- Stiffens the floor of a wall-climbing robot's hull, from one side wall to the other. The floor is 2 mm aluminium 5052 sheet.
- Datum: the middle of the floor's upper face; x across, y along the hull. The side walls' inner faces stand at x = ±403.
- Two upright 2 mm webs cross its path at x = ±192 to 194. They are tied to the floor and may be notched to suit.
- A suction cup pulls the floor down with up to 270 N at x = 316, and another at x = −316. Outside the webs, the beam's share of the floor is 198 mm wide.
- Room: y = 116 to 139, and 25 mm above the floor, where air pipes pass.
- Wet surroundings; the hull is welded and then powder coated.
- 300 a year.

Each cup bends the floor about the web: 270 N × 122 mm = 33 N m. The 2 mm sheet alone, 198 mm wide, has a section modulus of 132 mm³ and would see 250 MPa, which is beyond its yield. A square tube of 20 × 20 × 1.5 mm has 637 mm³ and sees 52 MPa. That leaves margin even where welding softens the alloy.

The tube fits between its neighbours with 1 to 2 mm at the sides and 5 mm under the pipes. Its flat underside lies on the floor for welding, and it runs through both webs in one piece, so the moments from the two sides meet in the tube.

I take 6063-T6 because it is the common alloy for thin square tube and welds well. The beam is 795 mm long, which leaves 5.5 mm at each side wall. For the saw's and the sheets' tolerances 0.5 mm would do, but that is too little for the baths before powder coating: a wet slit of 0.5 mm holds back 29 mm of water, and the level tube is only 17 mm high inside, so it would stay full and boil out over the coat in the oven. A slit of 5.5 mm holds back less than 3 mm, so the tube drains through its open ends. It needs no holes, so sawing is the only step before welding.

The part in CadQuery (millimetres):

```python
"""Cross beam. The origin is the tube's own middle, which lies at y = 127 in the hull, 10 mm above the floor's upper face."""

import cadquery as cq

FLANK_X = 405
BEAM = 20
BEAM_WALL = 1.5

result = (
    cq.Workplane("YZ")
    .rect(BEAM, BEAM)
    .rect(BEAM - 2 * BEAM_WALL, BEAM - 2 * BEAM_WALL)
    .extrude(FLANK_X - 7.5, both=True)  # 5.5 mm short of each side wall, so that the tube drains
)
```
